Cover and carrier for the release servo on the back of a drone's cargo hook; 60 a year. Origin: the latch's axis on the hook's flat back plate; x to the left as one looks at that plate from behind the hook, y up, depth away from the plate, mm.

- Servo: sealed, 20 wide, from y = −30 to 10, depth 17 to 55. Its ears add 7 at each end, with their backs at 29.5 deep. Four 2.9 mm tapping screws at x = ±5, y = −34 and 14. An 8.5 mm plug enters from above, 45 deep.
- Latch's head: turns about the axis, 22 mm across and 15 deep.
- Hand lever: 6 mm thick, 5 deep, reaching 41 from the axis. It must stop at 25° above and 25° below the x axis.
- Return spring: 6 mm thick, upright at x = 13.6, up to a 4 mm pin at y = 49 that stands 10 out of the plate.
- Fixings on the plate: 8 mm sleeves round M5 bolts at (31.1, 30.2) and (−12.9, 30.2); a 10 mm pin with a 16 mm clip at (30.5, −78.5).
- A 2.5 mm sensor lead comes up at x = −8.4, 23 deep. A second sensor's 5 mm tip stands 1.5 out of the plate at (23.6, 11); its lead passes the plate at (0, 15), in a grommet 6 mm across that stands 2 out.

Servo stall torque is 3.4 N m. Rain and knocks.

This piece holds a servo, stops a lever and covers a spring, with pockets at several depths and openings from four sides. A mould for that would never pay at 60 a year, so it is printed in PA12 powder, which is tough and needs no supports inside.

The servo drops in from the plate's side. Its ears rest on a ledge 29.5 mm deep, with 2.3 mm pilot holes for the screws, and walls of 2.5 to 3.6 mm enclose the rest; only those at the two ends of the servo's case, which form the ledge, are 10.1 mm thick.

A 13 mm high hood covers the spring and the lever's root, and leaves at least 16 mm of the lever free for the hand. Its wedge-shaped window is the lever's stop: the sides lie at 25° up and down, set back by half the lever's thickness, so the lever meets them flat.

The foot is 4 mm thick. Its bolt holes are 8.6 mm, so that steel sleeves carry the clamping force and the plastic doesn't creep. One arm of the foot reaches down to the 10 mm pin as a third fixing. A 9.1 mm hole admits the plug, and a 3.5 mm slot the sensor's lead.

The part in CadQuery (millimetres):

```python
"""Servo housing."""

import math
import cadquery as cq

M8_PLUG = (8.5, 24)
PIN_D = 10
PIN_PLAY = 0.05
JAW_PIN = (-20, -180)
JAW_OPEN = 60
TAIL_L = 91
TAIL_SIDES = (-8, 5)
TAIL_RAMP, TIP_R, BEARING_ANGLE = 18, 1, 10  # the tip of the jaw's tail rests on the latch (the sear), and so sets its place
SEAR_D = 12
SEAR_TURN = 50
LEVER_D = 6
LEVER_REACH = 41
SPRING_ARM = 15
SPRING_D = 6
SPRING_L = 36
SPRING_PIN = (4, 16)
SENSOR_LEAD = 2.5
SENSOR_WAY = (-17.5, -23)
STOP_ALONG = 42  # from the jaw's pivot along its tail to the 10 mm pin that passes through the foot
SERVO_W, SERVO_ENDS, SERVO_FACE, SERVO_EARS, SERVO_H, EAR_L, EAR_T = 20, (-30, 10), 17, 10, 38, 7, 2.5
SERVO_HOLES = [(x, y) for x in (-5, 5) for y in (-34, 14)]
SERVO_PLUG_Z = -28
HOUSING_WALL, HOUSING_FOOT, HOOD_W, HOOD_H, SLEEVE_D = 2.5, 4, 22, 13, 8


def sin(angle):
    return math.sin(math.radians(angle))


def cos(angle):
    return math.cos(math.radians(angle))


def polar(radius, angle):
    return radius * cos(angle), radius * sin(angle)


PIN_R = (PIN_D - PIN_PLAY) / 2
TAIL_TIP = cq.Vector(TAIL_SIDES[1] - TIP_R, TAIL_L - TIP_R / math.tan(math.radians(45 - TAIL_RAMP / 2)))  # centre of its rounding
SEAR_AT = (cq.Vector(JAW_PIN) + TAIL_TIP + cq.Vector(polar(TIP_R + SEAR_D / 2, BEARING_ANGLE))).toTuple()[:2]
LEVER_HOME = SEAR_TURN / 2
SPRING_FOOT = (cq.Vector(SEAR_AT) + cq.Vector(polar(SPRING_ARM, LEVER_HOME)) + cq.Vector(0, (LEVER_D + SPRING_D * sin(LEVER_HOME)) / 2 / cos(LEVER_HOME))).toTuple()[:2]
SPRING_PIN_AT = (SPRING_FOOT[0], SPRING_FOOT[1] + SPRING_L + SPRING_PIN[0] / 2)
STOP_BESIDE = TAIL_SIDES[1] + PIN_R
JAW_STOP = (JAW_PIN[0] + STOP_BESIDE * cos(JAW_OPEN) + STOP_ALONG * sin(JAW_OPEN), JAW_PIN[1] - STOP_BESIDE * sin(JAW_OPEN) + STOP_ALONG * cos(JAW_OPEN))
HOOK_BOLTS = [(-22, -59), (22, -59)]


def make_servo_housing():
    """Its foot lies on the hook's back plate at z = 0, and depth runs toward -z. A hood covers the spring, and its window stops the lever at both ends.

    The origin is the hook's upper pin; the latch's axis is at SEAR_AT, which is (-9.1, -89.2)."""
    length, middle = SERVO_ENDS[1] - SERVO_ENDS[0], (SEAR_AT[0], SEAR_AT[1] + sum(SERVO_ENDS) / 2)
    ears, deep = SERVO_FACE + SERVO_EARS + EAR_T, SERVO_FACE + SERVO_H + 0.5
    channel_w, channel_l = SPRING_D + 2, SPRING_PIN_AT[1] - SEAR_AT[1] + SPRING_D

    foot = (
        cq.Workplane("XY")
        .polyline([(-29, -52), (-29, -134), (13, -134), (13, -176), (31, -176), (31, -52)])
        .close()
        .extrude(-HOUSING_FOOT)
        .edges("|Z")
        .fillet(5)
    )
    case = (
        cq.Workplane("XY")
        .center(*middle)
        .rect(SERVO_W + 3 + 2 * HOUSING_WALL, length + 2 * (EAR_L + 1 + HOUSING_WALL))
        .extrude(-deep - HOUSING_WALL)
        .edges("|Z")
        .fillet(3)
        .faces("<Z")
        .edges()
        .fillet(2)
    )
    hood = (
        cq.Workplane("XY")
        .center(SEAR_AT[0] + HOOD_W / 2, SEAR_AT[1])
        .rect(HOOD_W, 40)
        .extrude(-HOOD_H)
        .edges("|Z")
        .fillet(3)
    )
    spring_cover = (
        cq.Workplane("XY")
        .center(SPRING_FOOT[0], SEAR_AT[1] + (channel_l + HOUSING_WALL) / 2)
        .rect(channel_w + 2 * HOUSING_WALL, channel_l + HOUSING_WALL)
        .extrude(-HOOD_H)
        .edges("|Z")
        .fillet(3)
    )
    housing = foot.union(case).union(hood).union(spring_cover)

    ear_pocket = cq.Workplane("XY").center(*middle).rect(SERVO_W + 3, length + 2 * (EAR_L + 1)).extrude(-ears)
    servo_pocket = cq.Workplane("XY").center(*middle).rect(SERVO_W + 0.8, length + 0.8).extrude(-deep)
    lever_window = (
        cq.Workplane("XY")
        .center(SEAR_AT[0] - LEVER_D / 2 / sin(LEVER_HOME), SEAR_AT[1])
        .polyline([(0, 0), polar(2 * LEVER_REACH, -LEVER_HOME), polar(2 * LEVER_REACH, LEVER_HOME)])
        .close()
        .extrude(HOUSING_WALL - HOOD_H)
    )
    spring_channel = (
        cq.Workplane("XY")
        .center(SPRING_FOOT[0], SEAR_AT[1] + channel_l / 2)
        .rect(channel_w, channel_l)
        .extrude(HOUSING_WALL - HOOD_H)
    )
    housing = housing.cut(ear_pocket).cut(servo_pocket).cut(lever_window).cut(spring_channel)

    housing = (
        housing.copyWorkplane(cq.Workplane("XY", origin=(*SEAR_AT, -ears)))
        .pushPoints(SERVO_HOLES)
        .hole(2.3, 10)
    )
    plug_way = (
        cq.Workplane("XZ", origin=(*middle, SERVO_PLUG_Z - SERVO_FACE))
        .circle(M8_PLUG[0] / 2 + 0.3)
        .extrude(-length)
    )
    sensor_way = (
        cq.Workplane("XY")
        .center(SENSOR_WAY[0], middle[1] - length / 2)
        .rect(SENSOR_LEAD + 1, length)
        .extrude(SENSOR_WAY[1] - SENSOR_LEAD)
    )
    housing = housing.cut(plug_way).cut(sensor_way)

    return (
        housing.copyWorkplane(cq.Workplane("XY"))
        .pushPoints(HOOK_BOLTS)
        .hole(SLEEVE_D + 0.6)
        .pushPoints([JAW_STOP])
        .hole(PIN_D + 0.6)
    )


result = make_servo_housing()
```
